This lever holds a breaker's catch until a release turns it. Distances are from its pivot axis and the housing's mid-plane; "back" is toward the rail.

- Bearings: 5.04 mm bores through both side walls, whose outer faces are at ±13.5 mm. Bosses 7 mm across leave 10.8 mm free to the left and 5.6 mm to the right; around them the walls' inner faces are at ±12 mm.
- Catch: its 3 mm thick tip, centred 9.1 mm left, presses backward with 12.5 N, 9.2 mm from the axis and 24° up from straight back. Once released, its fall must push the latch further round.
- Overload: a fork pulls an M2 adjusting screw down, 10.3 mm back, 2.8 mm right.
- Short circuit: a 1.5 mm striker hits downward, 13.3 mm back, mid-plane.
- Stop: a face 2.5 mm up, from 14.3 mm back, beyond 4.5 mm left.
- Return: a 0.4 mm wire leg, 5.5 mm back, 3 to 6 mm right.
- A 2.44 mm square key enters either end.

Swing 12°; 400,000 a year; greased.

One piece has to join five points spread across the housing's width, so I mould it, in PBT-GF30 V0, which hardly swells with moisture and keeps the trip setting.

Journals 4.8 mm in diameter at both ends run in the 5.04 mm bores. Each has a 2.4 mm square socket, slightly tight on the key. The ledge is a 2 mm flat square to a radius from the axis, so the catch's 12.5 N passes almost through the pivot and mainly friction resists release. A sloping toe beyond the ledge lets the falling catch wedge the latch on.

A broad spine from the catch's plane to 3 mm right of the middle carries the tail, which reaches 15.5 mm back to meet both striker and stop. A boss gives the M2 screw about 3.5 mm of thread, drilled and tapped after moulding. A 1.6 mm peg takes the spring's leg.

The model, in CadQuery:

```python
"""Latch, drawn on its side: x is up, y forward from the pivot axis, z to the right of the housing's mid-plane.

LATCH_AT and SET_AT are places in the housing; only the distance between them counts here.
"""

from math import cos, radians, sin, tan
import cadquery as cq

POLE = 27
DRAFT = 0.5
SIDE = POLE / 2
CATCH_Z, CATCH_T = -9.1, 3  # catch and ledge lie in one plane
CATCH_LEFT, CATCH_RIGHT = CATCH_Z - CATCH_T / 2, CATCH_Z + CATCH_T / 2
LATCH_AT = cq.Vector(-16.3, 49.3, 0)
LEDGE_R = 9.2
LEDGE_ANGLE = 24
LEDGE_ENDS = (-1.4, 0.6)
TAIL_X = 2.5
KEY = 2.4
LATCH_PEG = (0.2, -5.5)
PEG_R = 0.8
PEG_Z = (3, 6)
JOURNAL_R = 2.4
LATCH_HUB_Z = (-10.7, 5.5)
SET_AT = cq.Vector(-20.3, 39, 2.8)
SET_D = 2


def turned(x, y, angle):
    c, s = cos(radians(angle)), sin(radians(angle))
    return cq.Vector(x * c - y * s, x * s + y * c, 0)


LEDGE = turned(LEDGE_ENDS[1], -LEDGE_R, LEDGE_ANGLE)


def inset(points, d):
    """The corners of a counterclockwise polygon with every side moved in by d."""
    corners = []
    for before, p, after in zip(points[-1:] + points[:-1], points, points[1:] + points[:1]):
        u, v = (p - before).normalized(), (after - p).normalized()
        corners.append(p + (v - u) * (d / u.cross(v).z))
    return corners


def polygon_face(points):
    return cq.Face.makeFromWires(cq.Wire.makePolygon(points, close=True))


def slab(points, z0, *ends):
    """A moulded prism: full size at z0, drafted toward each of its ends."""
    points = [cq.Vector(p) for p in points]
    if sum(a.cross(b).z for a, b in zip(points, points[1:] + points[:1])) < 0:
        points.reverse()
    solids = []
    for z1 in ends:
        base = [p + cq.Vector(0, 0, z0) for p in points]
        end = [p + cq.Vector(0, 0, z1) for p in inset(points, abs(z1 - z0) * tan(radians(DRAFT)))]
        faces = [polygon_face(base), polygon_face(end)]
        for i in range(len(points)):
            faces.append(polygon_face([base[i - 1], base[i], end[i], end[i - 1]]))
        solids.append(cq.Solid.makeSolid(cq.Shell.makeShell(faces)))
    return cq.Workplane().newObject(solids)


def round_slab(r, z0, *ends, centre=(0, 0)):
    """A moulded pin: full size at z0, drafted toward each of its ends."""
    solids = []
    for z1 in ends:
        h = abs(z1 - z0)
        solids.append(
            cq.Solid.makeCone(
                r,
                r - h * tan(radians(DRAFT)),
                h,
                pnt=cq.Vector(centre[0], centre[1], z0),
                dir=cq.Vector(0, 0, 1 if z1 > z0 else -1),
            )
        )
    return cq.Workplane().newObject(solids)


def latch_moulding():
    """Its ledge bears the catch; the fork pulls its adjusting screw and the striker pushes its tail. Ledge and journals are greased."""
    heel, screw = turned(LEDGE_ENDS[0], -LEDGE_R, LEDGE_ANGLE), SET_AT - LATCH_AT
    spine = [(-2.2, -1.5), (-0.2, -8.3), (-0.1, -12.3), (0.9, -15.5), (TAIL_X, -15.5), (TAIL_X, -9.5), heel, (0.8, -2)]
    boss = [(-0.1, -8.4), (2, -8.4), heel, (3.6, -8.8), (3.6, -11.8), (TAIL_X - 0.1, -12.3), (0, -12.3)]
    toe = [heel, LEDGE, LEDGE + cq.Vector(0.15, -0.4, 0), (7, -10.7), (7.3, -12.9), (2, -12), (2, -9.5)]
    key = [(-KEY / 2, -KEY / 2), (KEY / 2, -KEY / 2), (KEY / 2, KEY / 2), (-KEY / 2, KEY / 2)]
    body = (
        slab(spine, CATCH_RIGHT, CATCH_LEFT, 3)
        .combine()
        .union(slab(boss, CATCH_RIGHT, screw.z + 2.2))
        .union(slab(toe, CATCH_RIGHT, CATCH_LEFT - 0.4, CATCH_RIGHT + 0.2))  # the falling catch wedges it on, which turns the key too
        .union(round_slab(PEG_R, *PEG_Z, centre=LATCH_PEG))
        .union(round_slab(JOURNAL_R + 0.5, CATCH_RIGHT, *LATCH_HUB_Z))
    )
    for s in (-1, 1):
        body = (
            body.union(round_slab(JOURNAL_R, LATCH_HUB_Z[s > 0], s * (SIDE - 0.7)))
            .cut(slab(key, s * SIDE, s * (SIDE - 4.2)))
            .cut(round_slab(1.1, s * SIDE, s * 0.75))
        )
    return body


set_screw = (
    cq.Workplane("YZ", origin=(SET_AT - LATCH_AT).toTuple())
    .circle(SET_D / 2)
    .extrude(10, both=True)
)

result = latch_moulding().cut(set_screw)
```
